At the end of a gear train in a pool cleaner's arm, this gear turns the cleaning brush at the speed of the gear before it. That gear has 21 teeth of module 1 and a 7 mm face, and its axis is 21 mm away. The brush's axle is a stainless hexagon, 6 mm across flats, and has to be held without play. Between the arm's two inner faces there are 7.6 mm. It runs at 105 rpm in pool water with sand and no grease. If the brush jams, the stalled turbine puts about 1 N m on the axle. Make 20,000 a year.

Equal speed at 21 mm means 21 teeth of module 1. With a jammed brush the tooth carries 1,040/10.5 = 99 N. Over a 7 mm face and a form factor of 0.33 that is 43 MPa, under acetal's yield of about 65 MPa for a short stall. The face therefore fills the room but for 0.3 mm at each side.

I mould it in acetal, which runs wet without grease. A solid gear would sink in the middle and pull the teeth out of round, so both faces are cored 2.3 mm deep between rim and hub, down to a 2.4 mm web.

The hub is 11 mm across and leaves 2 mm of wall at the hexagon's corners. Its socket measures 5.92 mm across flats and grips the axle over the full width; a lead-in at one face starts it. The flats carry the torque, so the press only takes out the play.

The part in build123d (millimetres):

```python
"""Brush gear. Its axis is z, counted from the cleaner's centre plane: the gear lies from 126.5 to 133.5, with its lead-in toward the brush."""

import math
from build123d import *

def polar(radius, angle, centre=(0, 0)):
    return centre[0] + radius * math.cos(math.radians(angle)), centre[1] + radius * math.sin(math.radians(angle))


LOW_DRAFT = 0.6
PRESS = 0.08
BACKLASH = 0.2
HEX = 6
HEX_GRIP = 7
FACE_W = 7
ARM_M = 1
ARM_Z = 21
ARM_GEAR_X = 126.5


class Turned(BasePartObject):
    """A body of revolution about z through the points (radius, z)."""

    def __init__(self, *points, mode=Mode.ADD):
        super().__init__(Solid.revolve(Face(Wire.make_polygon([(r, 0, z) for r, z in points])), 360, Axis.Z), mode=mode)


class Raised(BasePartObject):
    """A sketch extruded from the height root to tip, narrowing by its draft."""

    def __init__(self, sketch, root, tip, draft=0, mode=Mode.ADD):
        way, solids = Vector(0, 0, tip - root), []
        for face in sketch.faces():
            face = face.moved(Location((0, 0, root)))
            face = face if face.normal_at().dot(way) > 0 else -face
            solids.append(Solid.extrude_taper(face, way, draft) if draft else Solid.extrude(face, way))
        super().__init__(Compound(solids), mode=mode)


def outline(*points):
    return Face(Wire.make_polygon(points))


def hexagon(flats):
    return outline(*(polar(flats / math.sqrt(3), 60 * k) for k in range(6)))


def teeth(count, module, ring=False):
    """An involute wheel with a tooth on +x; ring: the room inside a ring gear, with a gap on +x."""
    pitch, edges = count * module / 2, []
    base, tip, root = pitch * math.cos(math.radians(20)), pitch + module * (1.35 if ring else 1), pitch - module * (0.8 if ring else 1.25)
    roll = lambda r: math.tan(a := math.acos(min(base / r, 1))) - a
    half = lambda r: math.degrees((math.pi * module / 2 + BACKLASH * (2 if ring else -0.5)) / (2 * pitch) + roll(pitch) - roll(r))
    low = base if base > root + 0.1 else root
    for k in range(count):
        at = lambda r, side, turn=0: polar(r, 360 * (k + turn) / count + side * half(r))
        edges += [Edge.make_three_point_arc(*(at(r, side) for r in (low, (low + tip) / 2, tip))) for side in (-1, 1)]
        edges += [Edge.make_line(at(tip, -1), at(tip, 1)), Edge.make_line(at(root, 1), at(root, -1, 1))]
        edges += [Edge.make_line(at(root, side), at(low, side)) for side in (-1, 1) if low > root]
    return Face(Wire(edges))


def socket(mouth, floor):
    """The hexagonal seat of an axle. It grips over HEX_GRIP from its floor, and only a deeper one widens from there toward its mouth. The mouth has a lead-in."""
    way, deep = math.copysign(1, floor - mouth), abs(floor - mouth)
    eased = max(deep - HEX_GRIP, 0)
    with BuildPart() as seat:
        Raised(hexagon(HEX - PRESS), mouth + way * eased, floor)
        if eased:
            Raised(hexagon(HEX - PRESS), mouth + way * eased, mouth, -LOW_DRAFT)
        Raised(hexagon(HEX + 0.9), mouth, mouth + way * 0.6, 40)
    return seat.part


def spur(count, module, start, hub_r):
    """A moulded spur wheel, cored from both faces down to a web."""
    rim = (count / 2 - 1.25) * module - 2.2
    with BuildPart() as gear:
        Raised(teeth(count, module), start, start + FACE_W)
        if rim - hub_r > 1.2:
            for face, way in ((start, 1), (start + FACE_W, -1)):
                Turned((hub_r, face), (rim, face), (rim - 0.1, face + way * 2.3), (hub_r + 0.1, face + way * 2.3), mode=Mode.SUBTRACT)
    return gear.part


with BuildPart() as gear:
    add(spur(ARM_Z, ARM_M, ARM_GEAR_X, 5.5))
    add(socket(ARM_GEAR_X, ARM_GEAR_X + FACE_W), mode=Mode.SUBTRACT)

result = gear.part
```
